The floor wiper of a scrubbing machine swings 20 degrees each way on an upright stud under the chassis. Its bracket must turn without metal rubbing on metal, and without grease.

Interfaces: the stud is 20 mm thick and carries a 46 mm flange at its lower end. From that flange up to the chassis plate there are 7 mm. The bracket, 3 mm steel with a 24 mm hole, runs in the middle of this gap. One part goes above the bracket and one below, and both should be the same.

Loads: the wiper's weight, about 2 kg on a 166 mm arm, and at worst 390 N at floor level, 167 mm below the bracket, if a blade catches.

Slow movement, water and detergent. 3,000 a year.

Acetal slides dry on steel, takes up little water and turns cleanly from bar, so it suits a thin flanged ring at this number.

There are 2 mm of room on each side of the bracket. The flange is 1.85 mm thick, which leaves 0.15 mm per side: free to swing, with little droop. It is as wide as the stud's flange, 46 mm, because the worst load is a tilt. 390 N x 167 mm = 65 N m, and over a mean flange diameter of 35 mm that presses each bush with 1.9 kN. If a third of its 1,200 mm² face carries it, the pressure is under 5 MPa, which acetal bears easily.

The spigot is 24.05 mm for a light press into the 24 mm hole, so the bush turns with the bracket. It is 1.4 mm long: two of them fill 2.8 of the 3 mm sheet and cannot meet. The bore is 20.1 mm, and the spigot's end is chamfered to start the press.

CAD program (FreeCAD, mm):

```python
"""Swing bush."""

import FreeCAD as App
import Part
from FreeCAD import Vector

STUD_D = 20
STUD_FLANGE = (46, 5)
BUSH_D, BUSH_T, BUSH_SPIGOT = 24.05, 1.85, 1.4
profile = [(STUD_D + 0.1, 0), (STUD_FLANGE[0], 0), (STUD_FLANGE[0], BUSH_T), (BUSH_D, BUSH_T), (BUSH_D, BUSH_T + BUSH_SPIGOT - 0.3), (BUSH_D - 0.6, BUSH_T + BUSH_SPIGOT), (STUD_D + 0.1, BUSH_T + BUSH_SPIGOT)]

points = [Vector(d / 2, 0, z) for d, z in profile]
face = Part.Face(Part.makePolygon(points + points[:1]))
piece = face.revolve(Vector(0, 0, 0), Vector(0, 0, 1), 360)

result = piece
Part.show(result)
```
